- The upper housing of a model-car servo: it covers the gears, holds the output bearing and hangs the servo in the car.
- Datum: middle of its lower rim, x toward the output, z up, in mm. The case below has a 30 × 12 rim.
- Bearing: 10 across, 2.5 wide, at x 4.8, underside at z 8.5; a 6 mm shaft leaves upward.
- Pin 1.2 at x −1.7 ends at z 11.2; its gear ends at z 8.2. Pin 1.0 at x −7.7 ends at z 6.85; its gear ends at z 5.2. The second pin is pushed away from the first with 13 N. Both stand in moulded seats, each placed within a 0.1 zone.
- Wheels up to 9.9 across turn on all three axes.
- Four 1.4 screws rise at x ±13.45, y ±4.45 to z 3.8.
- Car: grommet necks 4.8 at x ±18.7, mounting face z 2.1; 23 N at the steering arm, z 14.5.
- Label 5.3 × 8.4. Yearly need: 20,000.

A 10 mm bearing in a 12 mm case leaves about 0.9 mm of wall, so the tower is a 13.8 mm round cut flat by the case's sides. The whole is one moulding in PA6-GF30, cored from below. That puts the bearing seat and both pin sockets on one core.

The 1.2 mm pin gets a round socket, 0.01 mm loose. A second round socket could refuse its pin if the spacing were off, so the 1.0 mm pin has a slot 1.01 × 1.21 mm that runs toward the first pin. Its closed outer end takes its share of the 13 N. But the slot gives way only toward the first pin. Two seats and two sockets, each up to 0.05 mm off, can put the pin 0.2 mm too far out or to one side, and a slot at its nominal place then refuses it. So the slot's core is a separate insert in the main core, moved by up to 0.2 mm to meet the pins as measured on the first mouldings, before the series is made. That takes out the tools' errors, which repeat in every moulding. Shrinkage still varies: 0.2% over the 6 mm between the pins is 0.012 mm in each half of the case, or 0.024 mm in all. The slot has 0.005 mm of room, and the steel pin, free over some 4 mm, bends the other 0.02 mm under about 10 N. A pip on the roof keeps 1.1 mm of nylon over the deeper socket.

The ears are 1.8 mm thick, and their 4.8 mm seats open at the ends so that the grommets push in. Past a short lead-in, the screw pilots taper from 1.18 mm to 1.12 mm at the screw's tip. The label lies in a 0.3 mm recess.

The model, in FreeCAD:

```python
"""Top case. Its lower rim, the seam, lies at z 17.5 here, so heights are the brief's plus 17.5."""

import math
import FreeCAD as App
import Part
from FreeCAD import Vector

LENGTH, WIDTH, CORNER = 30, 12, 1.5
DRAFT = 0.5
EDGE = 0.5
TOWER_BLEND, EAR_BLEND = 0.25, 0.15
Z_SEAM = 17.5
Z_EAR, EAR_THICK = 19.6, 1.8
Z_ROOF = 25.7
Z_TOWER = 29.4
EAR_SPAN, EAR_WIDTH, EAR_CORNER, EAR_EDGE = 41.2, 11.4, 1.5, 0.2
SEAT_SPAN, SEAT_D = 37.4, 4.8
TOWER_D, LOBE_D = 13.8, 9.6
RING_D, RING_HIGH = 8.7, 0.5
PIP_D, PIP_HIGH = 2.7, 0.6
RECESS_X, RECESS_LONG, RECESS_WIDE, RECESS_DEEP = -10.5, 6, 9, 0.3
Z_HEAD = 1.3
X_OUTPUT = 4.8
LAST_CENTRES = 6.5
MIDDLE_CENTRES = 6
X_CENTRE = X_OUTPUT - LAST_CENTRES
X_END = X_CENTRE - MIDDLE_CENTRES
WALL = 1.0
FIT = 0.05
SNUG = 0.01  # push fit of the bearing and the pins in the top case
END_SLOT = 0.2  # the end pin's socket runs on this far toward the centre pin; its core is an insert, set to the pins as first moulded
LEAD_IN = 0.3
INSIDE_RADIUS = 0.3
SCREW_X, SCREW_Y, BOSS_D = 13.45, 4.45, 3
SCREW_D = 1.4
SCREW_LONG = 20
CLEAR_D, PILOT_D, PILOT_DEEP = 1.48, 0.8 * SCREW_D, 6.8
GEAR_ROOM_D = 10.3
SOCKET_BOSS_D = 2.8
THRUST_BOSS_D = 2.4
RIB = 0.8
CENTRE_PIN_D, END_PIN_D = 1.2, 1
GEAR_2_LONG, GEAR_2_Z = 3.3, 19.4
GEAR_3_LONG, GEAR_3_Z = 5.0, 20.7
END_PLAY = 0.05
BREAK = 0.1
CENTRE_PIN_LONG, Z_CENTRE_PIN = 14, 14.7
END_PIN_LONG, Z_END_PIN = 7, 17.35
Z_OUTPUT, OUTPUT_FACE = 22.8, 3
SHOULDER_HIGH = 0.2
BEARING_BORE, BEARING_D, BEARING_WIDE = 6, 10, 2.5  # MR106
INNER_RING_D = 7.4
Z_BEARING = Z_OUTPUT + OUTPUT_FACE + SHOULDER_HIGH
SCREWS = [(sx * SCREW_X, sy * SCREW_Y) for sx in (-1, 1) for sy in (-1, 1)]
SLOPE = math.tan(math.radians(DRAFT))
UP = Vector(0, 0, 1)


def edges_at(shape, z):
    """The edges whose centres lie at height z."""
    return [e for e in shape.Edges if abs(e.CenterOfMass.z - z) < FIT / 10]


def frustum(long, wide, z_from, top_long, top_wide, z_to):
    """A block about the z axis with one size at z_from and another at z_to."""
    block = Part.makeWedge(-long / 2, 0, -wide / 2, -top_wide / 2, -top_long / 2,
                           long / 2, z_to - z_from, wide / 2, top_wide / 2, top_long / 2)
    return block.rotated(Vector(0, 0, 0), Vector(1, 0, 0), 90).translated(Vector(0, 0, z_from))


def rounded_block(long, wide, corner, z, high):
    """An upright block with round corners."""
    block = Part.makeBox(long, wide, high, Vector(-long / 2, -wide / 2, z))
    return block.makeFillet(corner, [e for e in block.Edges if e.BoundBox.ZLength > high / 2])


def drafted_outline():
    """The case from the ears to the roof, drafted all round."""
    high = Z_ROOF - Z_EAR
    shrink = high * SLOPE
    flat_x, flat_y = LENGTH - 2 * CORNER, WIDTH - 2 * CORNER
    across = frustum(flat_x, WIDTH, Z_EAR, flat_x, WIDTH - 2 * shrink, Z_ROOF)
    along = frustum(LENGTH, flat_y, Z_EAR, LENGTH - 2 * shrink, flat_y, Z_ROOF)
    corners = []
    for turn, sx, sy in ((0, 1, 1), (90, -1, 1), (180, -1, -1), (270, 1, -1)):
        foot = Vector(sx * flat_x / 2, sy * flat_y / 2, Z_EAR)
        corner = Part.makeCone(CORNER, CORNER - shrink, high, foot, UP, 90)
        corners.append(corner.rotated(foot, UP, turn))
    return across.fuse([along] + corners).removeSplitter()


def drafted(x, y, d, z_from, z_to):
    """A round boss or cored hole that is d across at z_to and widens toward z_from."""
    high = abs(z_to - z_from)
    wide = d / 2 + high * SLOPE
    below, above = (wide, d / 2) if z_to > z_from else (d / 2, wide)
    return Part.makeCone(below, above, high, Vector(x, y, min(z_from, z_to)))


def narrowing(x, d, z_from, z_to):
    """A round core that is d across at z_from and narrows toward z_to."""
    high = z_to - z_from
    return Part.makeCone(d / 2, d / 2 - high * SLOPE, high, Vector(x, 0, z_from))


def pilot(x, y, z_mouth, z_tip, z_floor):
    """The cored hole of a thread-forming screw, which has the pilot's size at the screw's tip."""
    hole = drafted(x, y, PILOT_D - 2 * SLOPE * (z_floor - z_tip), z_mouth, z_floor)
    return hole.fuse(Part.makeCone(CLEAR_D / 2, PILOT_D / 2, LEAD_IN, Vector(x, y, z_mouth)))


def drafted_tower():
    """The round tower and its lobe, with a small round in the waist that grows with the draft"""
    z_foot = (Z_EAR + Z_ROOF) / 2  # inside the case
    high = Z_TOWER - z_foot
    low_shrink, top_shrink = (z_foot - Z_EAR) * SLOPE, (Z_TOWER - Z_EAR) * SLOPE
    # The two circles meet at the waist
    reach = (LAST_CENTRES ** 2 + (TOWER_D / 2) ** 2 - (LOBE_D / 2) ** 2) / (2 * LAST_CENTRES)
    x_waist = X_OUTPUT - reach
    y_waist = math.sqrt((TOWER_D / 2) ** 2 - reach ** 2)
    output, centre = Vector(X_OUTPUT, 0, z_foot), Vector(X_CENTRE, 0, z_foot)
    left, right = Vector(x_waist, y_waist, z_foot), Vector(x_waist, -y_waist, z_foot)
    waist = Part.Face(Part.makePolygon([output, left, centre, right, output])).extrude(Vector(0, 0, high))
    waist = waist.cut([Part.makeCone(low_shrink, top_shrink, high, p) for p in (left, right)])
    turn = math.degrees(math.atan2(y_waist, x_waist - X_OUTPUT))
    main = Part.makeCone(TOWER_D / 2 - low_shrink, TOWER_D / 2 - top_shrink, high, output, UP, 2 * turn)
    main = main.rotated(output, UP, -turn)
    turn = math.degrees(math.atan2(y_waist, x_waist - X_CENTRE))
    lobe = Part.makeCone(LOBE_D / 2 - low_shrink, LOBE_D / 2 - top_shrink, high, centre, UP, 360 - 2 * turn)
    lobe = lobe.rotated(centre, UP, turn)
    sides = frustum(LENGTH, WIDTH, Z_EAR, LENGTH - 2 * top_shrink, WIDTH - 2 * top_shrink, Z_TOWER)
    return waist.fuse([main, lobe]).removeSplitter().common(sides).removeSplitter()


def top_case_skin():
    tower = drafted_tower()
    tower = tower.makeChamfer(EDGE, edges_at(tower, Z_TOWER))
    for x, d, high in ((X_OUTPUT, RING_D, RING_HIGH), (X_CENTRE, PIP_D, PIP_HIGH)):
        disc = Part.makeCylinder(d / 2, high, Vector(x, 0, Z_TOWER))
        tower = tower.fuse(disc.makeFillet(0.35, edges_at(disc, Z_TOWER + high)))
    tower = tower.removeSplitter()

    ears = rounded_block(EAR_SPAN, EAR_WIDTH, EAR_CORNER, Z_EAR, EAR_THICK)
    ears = ears.makeFillet(EAR_EDGE, edges_at(ears, Z_EAR + EAR_THICK))
    ears = ears.cut([Part.makeCylinder(SEAT_D / 2, EAR_THICK + 2, Vector(x, 0, Z_EAR - 1))
                     for x in (-SEAT_SPAN / 2, SEAT_SPAN / 2)])

    skin = drafted_outline()
    skin = skin.makeChamfer(EDGE, edges_at(skin, Z_ROOF))
    skin = skin.fuse(rounded_block(LENGTH, WIDTH, CORNER, Z_SEAM, Z_EAR - Z_SEAM)).removeSplitter()
    skin = skin.fuse(tower).removeSplitter()
    skin = skin.fuse(ears).removeSplitter()
    # Blends at the foot of the tower and at the roots of the ears
    feet = [e for e in edges_at(skin, Z_ROOF) if isinstance(e.Curve, Part.Circle) and e.Curve.Radius > CORNER]
    skin = skin.makeFillet(TOWER_BLEND, feet)
    roots = [e for e in edges_at(skin, Z_EAR + EAR_THICK) if abs(e.CenterOfMass.x) < LENGTH / 2]
    skin = skin.makeFillet(EAR_BLEND, roots)
    recess = Part.makeBox(RECESS_LONG, RECESS_WIDE, RECESS_DEEP,
                          Vector(RECESS_X - RECESS_LONG / 2, -RECESS_WIDE / 2, Z_ROOF - RECESS_DEEP))
    return skin.cut(recess)


def top_case_room():
    """The gear chamber with its bearing seat, pin sockets and pilot holes"""
    z_ceiling = Z_ROOF - RECESS_DEEP - RIB
    long, wide = LENGTH - 2 * WALL, WIDTH - 2 * WALL
    shrink = 2 * SLOPE * (z_ceiling - Z_SEAM)
    room = frustum(long, wide, Z_SEAM, long - shrink, wide - shrink, z_ceiling)
    room = room.cut([drafted(x, y, BOSS_D, z_ceiling, Z_SEAM) for x, y in SCREWS])
    room = room.makeFillet(INSIDE_RADIUS, edges_at(room, z_ceiling))

    shrink = 2 * SLOPE * (Z_BEARING - Z_SEAM)
    output = narrowing(X_OUTPUT, TOWER_D - 2 * WALL, Z_SEAM, Z_BEARING)
    output = output.common(frustum(LENGTH, wide, Z_SEAM, LENGTH - shrink, wide - shrink, Z_BEARING))
    room = room.fuse(output).removeSplitter()
    for x, z in ((X_OUTPUT, Z_BEARING), (X_CENTRE, z_ceiling), (X_END, z_ceiling)):
        room = room.fuse(drafted(x, 0, GEAR_ROOM_D, Z_SEAM, z)).removeSplitter()
    room = room.fuse(narrowing(X_CENTRE, LOBE_D - 2 * WALL, z_ceiling, Z_BEARING)).removeSplitter()

    # Pocket that keeps the lobe's wall even
    z_pocket = Z_TOWER - WALL
    pocket = narrowing(X_CENTRE, LOBE_D - 2 * (WALL + FIT), Z_BEARING, z_pocket)
    pocket = pocket.cut([drafted(X_CENTRE, 0, SOCKET_BOSS_D, z_pocket, Z_BEARING),
                         drafted(X_OUTPUT, 0, BEARING_D + 2 * WALL, z_pocket, Z_BEARING)])
    room = room.fuse(pocket).removeSplitter()

    # Bearing seat with its lead-in, relief over the inner ring, and the way out for the shaft
    seat = Vector(X_OUTPUT, 0, Z_BEARING)
    room = room.fuse([
        Part.makeCone(BEARING_D / 2 + 0.18, BEARING_D / 2, LEAD_IN, seat),
        Part.makeCylinder((BEARING_D + SNUG) / 2, BEARING_WIDE, seat),
        Part.makeCylinder(INNER_RING_D / 2 + 0.2, BEARING_WIDE + 0.15, seat),
        Part.makeCylinder(BEARING_BORE / 2 + 0.15, Z_TOWER + RING_HIGH - Z_BEARING, seat),
    ]).removeSplitter()

    # Thrust boss over the third gear, with the round socket of the centre pin
    mouth = GEAR_3_Z + GEAR_3_LONG + 2 * END_PLAY
    room = room.cut(drafted(X_CENTRE, 0, THRUST_BOSS_D, Z_BEARING, mouth))
    socket = Vector(X_CENTRE, 0, mouth)
    room = room.fuse([
        Part.makeCylinder((CENTRE_PIN_D + SNUG) / 2, Z_CENTRE_PIN + CENTRE_PIN_LONG + 2 * BREAK - mouth, socket),
        Part.makeCone(CENTRE_PIN_D / 2 + 2 * BREAK, CENTRE_PIN_D / 2, LEAD_IN, socket),
    ]).removeSplitter()

    # Thrust boss over the second gear; the pin lies in the outer end of its slot, which bears the teeth's parting force as the flanks bear their driving force
    mouth = GEAR_2_Z + GEAR_2_LONG + 2 * END_PLAY
    room = room.cut(drafted(X_END, 0, SOCKET_BOSS_D, z_ceiling, mouth))
    a, b, r = X_END, X_END + END_SLOT, (END_PIN_D + SNUG) / 2
    slot = Part.Wire([
        Part.LineSegment(Vector(a, -r, mouth), Vector(b, -r, mouth)).toShape(),
        Part.Arc(Vector(b, -r, mouth), Vector(b + r, 0, mouth), Vector(b, r, mouth)).toShape(),
        Part.LineSegment(Vector(b, r, mouth), Vector(a, r, mouth)).toShape(),
        Part.Arc(Vector(a, r, mouth), Vector(a - r, 0, mouth), Vector(a, -r, mouth)).toShape(),
    ])
    slot = Part.Face(slot).extrude(Vector(0, 0, Z_END_PIN + END_PIN_LONG + 2 * BREAK - mouth))
    lead_in = frustum(END_SLOT, END_PIN_D + 4 * BREAK, mouth, END_SLOT, END_PIN_D, mouth + LEAD_IN)
    lead_in = lead_in.translated(Vector(X_END + END_SLOT / 2, 0, 0))
    ends = []
    for x, turn in ((a, 90), (b, -90)):
        foot = Vector(x, 0, mouth)
        end = Part.makeCone(END_PIN_D / 2 + 2 * BREAK, END_PIN_D / 2, LEAD_IN, foot, UP, 180)
        ends.append(end.rotated(foot, UP, turn))
    lead_in = lead_in.fuse(ends).removeSplitter()
    room = room.fuse(slot).fuse(lead_in).removeSplitter()

    pilots = [pilot(x, y, Z_SEAM, Z_HEAD + SCREW_LONG, Z_SEAM + PILOT_DEEP) for x, y in SCREWS]
    return room.fuse(pilots).removeSplitter()


result = top_case_skin().cut(top_case_room()).removeSplitter()
Part.show(result)
```
